This part turns a shaft's rotation into the circular path of a greased ball, which drives a pump rod. Datum: the shaft's axis and the plane of the ball's centre.

- Ball: 10.92 mm, centre 8 mm off the axis, needing a seat behind it.
- Retaining ring round the ball: 15.96 mm outside, from 2 mm before the plane to 4.5 mm behind. It must lock in place, yet come out for service.
- Shaft: 8 mm spigot with a knurl, from 5.9 to 14.4 mm behind the plane, ending in a shoulder.
- Bearing face 14.5 mm behind the plane; the disc limits end float there.
- Loads: 60 N on the ball, 0.48 N m, 300 rpm.
- The ball is regreased without dismantling.
- Room: 25 mm radius, 4 mm in front of the plane.
- 300 a year, in view, with water drops.

The main shapes are round about two axes 8 mm apart, so I turn the disc from C360 brass bar and mill the ball's seat. Nickel plating protects the visible faces.

The disc is 39.5 mm across and 5.5 mm thick. A 30 mm step adds 1 mm at the back, because the ball's seat reaches 5.5 mm deep. The ring sits in a 16 mm recess, 4.5 mm deep. The shaft's bore ends 0.9 mm behind that recess, so the two stay apart.

An M3 hole from the rim takes a screw that locks the ring. Straight outward from the crank, only 3.75 mm of rim remains, too short to hide a 4 mm screw. I turn the hole 45 degrees, where there is 5.3 mm.

A 2 mm hole from the back brings grease behind the ball. The 14.5 mm hub leaves 3.25 mm of wall round the press fit and runs against the bearing.

The model, in FreeCAD:

```python
"""Crank disc."""

import math

import FreeCAD as App
import Part
from FreeCAD import Vector

M3 = 3
EDGE = 0.3
HEAD_X = 25
HEAD_L = 15
FLOAT = 0.2
HUB_X = HEAD_X + HEAD_L / 2 + FLOAT / 2
DISC_X, DISC_D, DISC_T, DISC_HUB_D = -47, 39.5, 5.5, 14.5
DISC_L = -DISC_X - HUB_X
DISC_BACK_D, DISC_BACK_T = 30, 1  # thickens the disc behind the ball
CENTRE_D, CENTRE_T = 7, 0.3
SPIGOT_D = 8
SPIGOT_BORE_L = 9
THROW = 8
BALL_D = 11
SOCKET_D = 16
SOCKET_DEPTH = 4.5
GREASE_D, GREASE_Y = 2, 4.3  # from the disc's back into the room behind the ball
LOCK_ANGLE = 45  # between the crank and the screw that locks the socket
LOCK_POS = Vector(THROW, 0, DISC_T / 2)
LOCK_DIR = Vector(math.cos(math.radians(LOCK_ANGLE)), math.sin(math.radians(LOCK_ANGLE)), 0)

r, back, hub = DISC_D / 2, DISC_T + DISC_BACK_T, DISC_HUB_D / 2

disc = Part.makeCylinder(r, DISC_T)
disc = disc.makeChamfer(EDGE, [e for e in disc.Edges if isinstance(e.Curve, Part.Circle)])
boss = Part.makeCylinder(hub, DISC_L)
top = max(boss.Faces, key=lambda f: f.CenterOfMass.z)
boss = boss.makeChamfer(EDGE, top.Edges)
disc = disc.multiFuse([Part.makeCylinder(DISC_BACK_D / 2, back), boss]).removeSplitter()
disc = disc.cut(Part.makeCylinder(CENTRE_D / 2, CENTRE_T))

spigot_bore = Part.makeCylinder(SPIGOT_D / 2, SPIGOT_BORE_L, Vector(0, 0, DISC_L - SPIGOT_BORE_L))
socket = Part.makeCylinder(SOCKET_D / 2, SOCKET_DEPTH, Vector(THROW, 0, 0))
ball = Part.makeSphere(BALL_D / 2, Vector(THROW, 0, 0))
lock = Part.makeCylinder(M3 / 2, r, LOCK_POS, LOCK_DIR)
grease = Part.makeCylinder(GREASE_D / 2, DISC_L, Vector(THROW, GREASE_Y, 0))

result = disc.cut(spigot_bore).cut(socket).cut(ball).cut(lock).cut(grease)
Part.show(result)
```
